Each driven roller brush of a scrubbing robot runs at 1,000 rpm on a shaft held by two 6001 bearings (28 mm outside, 8 mm wide) and a 16 x 22 x 4 mm seal against dirty water, and this piece carries them on the inner face of a 4 mm end plate of painted stainless steel. The plate has a 24 mm hole on the axis and three 4.5 mm holes on a 44 mm circle for M4 screws from outside. Measured from that inner face, the roller's hollow end leaves a space 58 mm across as far as 9 mm, then 38 mm across as far as 22 mm, and a belt pulls with about 160 N, 13.5 mm beyond the face on the other side; 6,000 are needed a year.

The housing has to hide inside the turning roller, so it is a flange with a short nose: 54 mm across and 7 mm thick, then 34 mm across up to 20 mm. That leaves 2 mm to the roller all round.

It is turned from 6061-T6 bar. Everything but the screw holes is round, and aluminium does not rust in the wet. Left bare it would still pit, where dirty water bridges it to the stainless plate and shaft, so it must be anodised, about 0.01 mm thick, with the bores turned 0.01 mm wider to make up for the layer; the model still has them at 28 and 22 mm, without that allowance. One straight 28 mm bore, 16 mm deep, takes both bearings, so they share a line, and 3 mm of wall stays around them. They go in from the plate's side against a shoulder, and the plate's 24 mm hole then covers their outer rings by 2 mm and keeps them in. The seal sits in a 22 mm bore at the nose, facing the water. A sharp corner at the mouth of that bore would shave the seal as it is pressed in, so the mouth has a lead-in 0.7 mm deep at 20 degrees. That leaves 3.3 mm of straight bore to grip the seal.

Three M4 threads go through the flange, so the screws are driven from the dry side. Water could creep under the flange and along these open threads, past the seal, so the flange's face and the screws get sealant when the housing is fitted. On the face it starts 2 mm outside the bearings' bore, so that none is squeezed into them, and it has to be renewed whenever the housing comes off.

CAD program (build123d, mm):

```python
"""Bearing housing."""

import math
from build123d import *

HOUSING_PCD = 44
BEARING = (12, 28, 8)  # 6001
ADD = Mode.ADD
CUT = Mode.SUBTRACT
X, Y, Z = Vector(1, 0, 0), Vector(0, 1, 0), Vector(0, 0, 1)
WAYS = {"x": X, "y": Y, "z": Z}


def sin(degrees):
    return math.sin(math.radians(degrees))


def cos(degrees):
    return math.cos(math.radians(degrees))


def across(axis, at):
    """The sketch plane square to an axis; its coordinates are (y, z), (x, z) or (x, y)."""
    return {"x": Plane.YZ.offset(at), "y": Plane.XZ.offset(-at), "z": Plane.XY.offset(at)}[axis]


def outline(corners):
    """A sketch of a polygon of (u, v) or (u, v, corner radius)."""
    with BuildSketch() as sketch:
        Polygon(*[c[:2] for c in corners], align=None)
        for u, v, radius in [c for c in corners if len(c) > 2 and c[2]]:
            fillet(sketch.vertices().sort_by_distance((u, v, 0))[0], radius)
    return sketch.face()


def pegs(axis, start, end, places, d, draft=0):
    """Cylinders along an axis; with draft they narrow from diameter d at start."""
    way, length = WAYS[axis] * math.copysign(1, end - start), abs(end - start)
    feet = [Plane(across(axis, start).from_local_coords((u, v, 0)), z_dir=way) for u, v in places]
    if draft:
        return [Solid.make_cone(d / 2, d / 2 - length * math.tan(math.radians(draft)), length, foot) for foot in feet]
    return [Solid.make_cylinder(d / 2, length, foot) for foot in feet]


def holes(axis, start, end, places, d, draft=0):
    add(pegs(axis, start, end, places, d, draft), mode=CUT)


def round_of(count, radius, start=0):
    return [(radius * cos(start + 360 * k / count), radius * sin(start + 360 * k / count)) for k in range(count)]


def turned(profile, mode=ADD):
    """Revolves an outline of (radius, height) about z."""
    return revolve(Plane.XZ * outline(profile), Axis.Z, mode=mode)


HOUSING_SCREWS = round_of(3, HOUSING_PCD / 2, 60)
BEARINGS_DEEP = 2 * BEARING[2]
HOUSING_OUTSIDE = [(26.5, 0), (27, 0.5), (27, 6.5), (26.5, 7), (17, 7), (17, 19.5), (16.5, 20)]
HOUSING_BORE = [(14.5, 0), (14, 0.5), (14, BEARINGS_DEEP), (11, BEARINGS_DEEP), (11, 19.3), (11.255, 20)]  # two 6001 bearings and a 16 x 22 seal, with its lead-in

with BuildPart() as housing:
    turned(HOUSING_OUTSIDE + HOUSING_BORE[::-1])
    holes("z", 0, 7, HOUSING_SCREWS, 4)  # M4, open to the wet side, so the screws get sealant

result = housing.part
```
